Design the raised trim round the left ear of a robot's head. It also covers the joint between helmet and face beside the ear, a level line 1,424 above the floor.

Datum: floor, and the neck's axis with front −y. The helmet's half width is 87 up to 1,450 high, 81 at 1,482, 70 at 1,505 and 53 at 1,525, widest at y −20. The face below is slightly narrower; behind the ear, at y 50, its side lies 64 from the middle at 1,402 high and 67 just under the joint. The ear is a disc 82 across, centred at y 3, 1,419 high, and stands out to 101 from the middle. It is screwed on through the helmet, and comes off first. A black visor ends at y −55, between 1,402 and 1,451 high.

The trim is bonded to the helmet only, because the helmet lifts off upward for service. It carries no load, and is painted white with the helmet. 100 a year.

Its inside has to follow a doubly curved helmet and its outside is pure styling. At 100 a year that is a resin print, which sands smooth for paint.

The inner face lies 0.05 mm off the helmet's surface, room for the bond. The outer face stands 3.5 mm proud low down. Above 1,450 I let it rise more steeply than the helmet, so the trim thickens to roughly 10 mm at its crown and ends there in a ledge.

The outline is an arch from y −54.5 to 62 and up to about 1,513 high, which leaves half a millimetre to the visor. A round opening of 84 mm clears the ear disc by 1 mm. What remains is a horseshoe with a foot on each side of the ear. The feet reach below the joint at 1,424 and hide it, and they only lie over the face. With the ear off, both feet lift away freely. For that the rear one ends at 1,418, higher than the front one: a tip at 1,402 would lie 64.4 from the middle at y 50, and the face above it widens to 67, so it would catch by 2.6 mm when the helmet is lifted. At 1,418 its inner face lies 68 from the middle and passes the face by about 1 mm, and it still reaches 6 mm below the joint.

CAD program (CadQuery, mm):

```python
"""Left ear plate."""

import math
import cadquery as cq

HELMET = ((1376, 79, -136, 68, -20, 2.1, 2.1), (1400, 85, -139, 82, -20, 2.1, 2.1), (1424, 87, -139, 89, -20, 2.1, 2.1), (1450, 87, -138, 90, -20, 2.1, 2.1),
          (1482, 81, -130, 84, -20, 2.1, 2.1), (1505, 70, -116, 71, -20, 2.1, 2.1), (1525, 53, -95, 52, -20, 2, 2), (1540, 31, -64, 23, -20, 2, 2),
          (1545.5, 15, -41, 1, -20, 2, 2), (1547, 5, -27, -13, -20, 2, 2))
EAR_Y = 3
EAR_Z = 1419
EAR_R = 41
EAR_PLATE = tuple((z + max(z - 1450, 0) / 4, *row) for z, *row in HELMET)  # stands more upright than the helmet, and ends in a ledge


def fine_rows(rows, count=600):
    """Rows at even steps, on curves that pass through the given ones and never overshoot them."""
    steps = [math.hypot(b[0] - a[0], max(abs(v - u) for u, v in zip(a[1:4], b[1:4]))) for a, b in zip(rows, rows[1:])]
    rates = [[(v - u) / h for u, v in zip(a, b)] for a, b, h in zip(rows, rows[1:], steps)]
    slopes = [rates[0], *([2 * p * q / (p + q) if p * q > 0 else 0 for p, q in zip(a, b)] for a, b in zip(rates, rates[1:])), rates[-1]]
    out = []
    for i in range(count):
        s, k = i * sum(steps) / (count - 1), 0
        while k < len(steps) - 1 and s > steps[k]:
            s, k = s - steps[k], k + 1
        t, h = s / steps[k], steps[k]
        out.append(tuple((1 + 2 * t) * (1 - t) ** 2 * a + t * (1 - t) ** 2 * h * p + t * t * (3 - 2 * t) * b + t * t * (t - 1) * h * q
                         for a, b, p, q in zip(rows[k], rows[k + 1], slopes[k], slopes[k + 1])))
    return out


def row_at(fine, z):
    k, last = 1, len(fine) - 1
    while k < last:
        middle = (k + last) // 2
        if fine[middle][0] < z:
            k = middle + 1
        else:
            last = middle
    a, b = fine[k - 1], fine[k]
    return tuple(u + (v - u) * (z - a[0]) / (b[0] - a[0]) for u, v in zip(a, b))


def rim_point(row, turn):
    """The point of a section in the direction turn (radians; 0 is the back, a quarter turn the right side)."""
    z, half, front, back, widest, n_front, n_back = row
    across, along = -math.sin(turn), math.cos(turn)
    n, reach = (n_back, back - widest) if along > 0 else (n_front, widest - front)
    size = (abs(across) ** n + abs(along) ** n) ** (-1 / n)
    return cq.Vector(half * across * size, widest + reach * along * size, z)


def skin_point(fine, z, turn, depth):
    """The point at height z that lies depth under the skin."""
    at = z
    for _ in range(6):
        row = row_at(fine, at)
        point = rim_point(row, turn)
        along = rim_point(row, turn + 0.01) - rim_point(row, turn - 0.01)
        normal = along.cross(rim_point(row_at(fine, at + 0.5), turn) - rim_point(row_at(fine, at - 0.5), turn)).normalized()
        at = z + depth * normal.z
    point = point - normal * depth
    return cq.Vector(point.x, point.y, z)


def heights(fine, depth, count):
    """Heights of the sections of a loft, closer where the skin lies flatter; a closed end moves in by depth."""
    picks = [round(k * (len(fine) - 1) / (count - 1)) for k in range(count)]
    pairs = [(fine[max(k - 4, 0)], fine[min(k + 4, len(fine) - 1)]) for k in picks]
    leans = [math.atan2(((a[1] - b[1]) * 2 + (a[3] - a[2]) - (b[3] - b[2])) / 4, b[0] - a[0]) for a, b in pairs]
    return [fine[k][0] - depth * math.sin(lean) for k, lean in zip(picks, leans)]


def section(fine, z, depth, count=20):
    """A closed curve round the surface that lies depth under the skin."""
    points = [skin_point(fine, z, (k + 0.5) * math.tau / count, depth) for k in range(count)]
    return cq.Wire.assembleEdges([cq.Edge.makeSpline(points, periodic=True, parameters=list(range(count + 1)))])


def skin(rows, depth, count=26):
    """The solid inside the surface that lies depth under the skin of rows."""
    fine = fine_rows(rows)
    return cq.Solid.makeLoft([section(fine, z, depth) for z in heights(fine, depth, count)])


# The rear foot ends at 1418, so that it passes the face when the helmet is lifted
arch = (
    cq.Workplane("YZ")
    .workplane(offset=30)
    .moveTo(-54.5, 1403)
    .lineTo(-25, 1411)
    .lineTo(30, 1418)
    .lineTo(57, 1418)
    .spline([(62, 1440), (54, 1488), (15, 1513), (-30, 1496), (-52, 1460), (-54.5, 1440)], includeCurrent=True)
    .close()
    .extrude(90)
)
ear_bore = cq.Workplane("YZ", origin=(60, EAR_Y, EAR_Z)).circle(EAR_R + 1).extrude(60)

result = (
    cq.Workplane(obj=skin(EAR_PLATE, -3.5))
    .intersect(arch)
    .cut(cq.Workplane(obj=skin(HELMET, -0.05)))
    .cut(ear_bore)
)
```
